Inside a 32-inch display, something must hold the glass cell apart from the optical sheets. Datum: the head's centre, y up, and depth from the bezel's inner face; the back pan closes the space at 11 mm. The cell, 706 x 401 mm and 1 kg, is centred at y 2.5 and lies from 0.7 to 2.3 mm deep, with 3 mm wide foam behind it that squeezes to 0.7 mm. Its picture is 698 x 393 mm. Six flexible tails, 36 mm wide at 116 mm pitch, leave its lower edge and fold back at y -206.4. The sheets, up to 707 x 402.5 mm, reach up to y 203.2 and lie from 5 to 9 mm deep. Below them two LED carriers stand on the pan, from 5 to 11 mm deep and down to y -203.6. Screw bosses, 6 mm across, stand at y 208.5 (six, 140 mm apart), at x ±358.5 (y 105, -28, -161) and at y -208.5 (x ±116, ±232). 60,000 a year.

A ledge between two pockets does the job. It lies from 3.0 to 4.7 mm deep, with the cell's foam on its front and 0.3 mm of play to the sheets behind. Its opening, 701 x 396 mm, stays 1.5 mm outside the picture all round. The outside is 710.6 x 410.6 mm with 1.5 mm walls, which leaves about 0.3 mm beside the widest sheets and 0.2 mm below the LED carriers, and the walls run the full 11 mm so that bezel and pan hold the frame. Round notches keep the twelve top and side bosses 0.75 mm clear. The cell must not stand on its tails, so twelve short ribs, one each side of every tail, carry its lower edge at y -198; 42 mm notches let the tails out. I mould it in polycarbonate, parted at the ledge, with draft running both ways from there. The boss notches and the ledge's opening have 0.5° as well, since straight faces, 11 mm long in the notches, would drag on the steel as the tool opens. The notches are tightest at the parting and 0.07 mm wider a side at the pan, where 0.8 mm of wall is left beside them; the opening widens rearward.

The model, in FreeCAD:

```python
"""Mould frame. z runs rearward; the bezel's inner face, depth 0, is at z -14."""

import math

import FreeCAD as App
import Part
from FreeCAD import Vector

WALL = 2
BOSS = 6


def pair(x, y):
    return [(-x, y), (x, y)]


HEAD_T = 16
SCREW_X, SCREW_Y, TOP_PITCH, SIDE_PITCH, SIDE_FIRST = 358.5, 208.5, 140, 133, 105
FRAME_SCREWS = [(TOP_PITCH * (i - 2.5), SCREW_Y) for i in range(6)] + [p for i in range(3) for p in pair(SCREW_X, SIDE_FIRST - i * SIDE_PITCH)]
TAIL_PITCH = 116
TAIL_W = 36
TAIL_XS = [TAIL_PITCH * (i - 2.5) for i in range(6)]
FLOAT = 0.75  # at each screw, for the long mouldings' shrinkage and growth
PAN_T = 1
PAN_STEP = 2
PICTURE_W, PICTURE_H, PICTURE_Y = 698, 393, 2.5
CELL_H = 401
MID_W, MID_H, MID_WALL, LEDGE_Z = 710.6, 410.6, 1.5, (-11, -9.3)


def inset(z0, z1, draft):
    return abs(z1 - z0) * math.tan(math.radians(draft))


def rounded(w, h, r, y, z):
    a, b = w / 2 - r, h / 2 - r
    centres = [(a, b), (-a, b), (-a, -b), (a, -b)]
    arcs = [Part.makeCircle(r, Vector(cx, y + cy, z), Vector(0, 0, 1), 90 * i, 90 * i + 90) for i, (cx, cy) in enumerate(centres)]
    edges = []
    for i, arc in enumerate(arcs):
        edges += [Part.makeLine(arcs[i - 1].Vertexes[-1].Point, arc.Vertexes[0].Point), arc]
    return Part.Wire(edges)


def block(w, h, r, z0, z1, draft=0, y=0):
    """Rounded rectangular pad or pocket from z0, narrowing toward z1."""
    d = inset(z0, z1, draft)
    return Part.makeLoft([rounded(w, h, r, y, z0), rounded(w - 2 * d, h - 2 * d, r - d, y, z1)], True, True)


def stub(w, h, x, y, z0, z1, draft):
    """Sharp-cornered block centred on x, y, narrowing from z0 toward z1."""
    wires = []
    for z, d in ((z0, 0), (z1, inset(z0, z1, draft))):
        a, b = w / 2 - d, h / 2 - d
        corners = [(-a, -b), (a, -b), (a, b), (-a, b), (-a, -b)]
        wires.append(Part.makePolygon([Vector(x + cx, y + cy, z) for cx, cy in corners]))
    return Part.makeLoft(wires, True, True)


front, back = WALL - HEAD_T, -PAN_STEP - PAN_T
frame = block(MID_W, MID_H, 1.5, LEDGE_Z[0], front, 0.5).fuse(block(MID_W, MID_H, 1.5, LEDGE_Z[0], back, 0.5))
for start, end in ((front, LEDGE_Z[0]), (back, LEDGE_Z[1])):
    frame = frame.cut(block(MID_W - 2 * MID_WALL + 0.1, MID_H - 2 * MID_WALL + 0.1, 0.5, start, end, 0.5))
frame = frame.cut(block(PICTURE_W + 3, PICTURE_H + 3, 1, *LEDGE_Z, -0.5, y=PICTURE_Y))  # widens rearward

tails = [stub(TAIL_W + 6, 6, x, -MID_H / 2, front, LEDGE_Z[0], 3) for x in TAIL_XS]
frame = frame.cut(tails)
notch = BOSS / 2 + FLOAT
front_r, back_r = (notch + inset(LEDGE_Z[0], end, 0.5) for end in (front, back))
for low, high, r0, r1 in ((front, LEDGE_Z[0], front_r, notch), (LEDGE_Z[0], back, notch, back_r)):  # the boss notches widen both ways from the parting
    screws = []
    for x, y in FRAME_SCREWS:
        screw = Part.makeCone(r0, r1, high - low, Vector(x, y, low))
        screw.rotate(Vector(x, y, 0), Vector(0, 0, 1), 90)  # keeps the cone's seam clear of the frame
        screws.append(screw)
    frame = frame.cut(screws)

rib = PICTURE_Y - CELL_H / 2 + MID_H / 2 - 1  # the cell stands on these, one each side of each tail
ribs = [
    stub(1.4, rib, x + dx, 1 + (rib - MID_H) / 2, LEDGE_Z[0], front + 0.4, 0.5)
    for x in TAIL_XS
    for dx in (-TAIL_W, TAIL_W)
]

result = frame.fuse(ribs).removeSplitter()
Part.show(result)
```
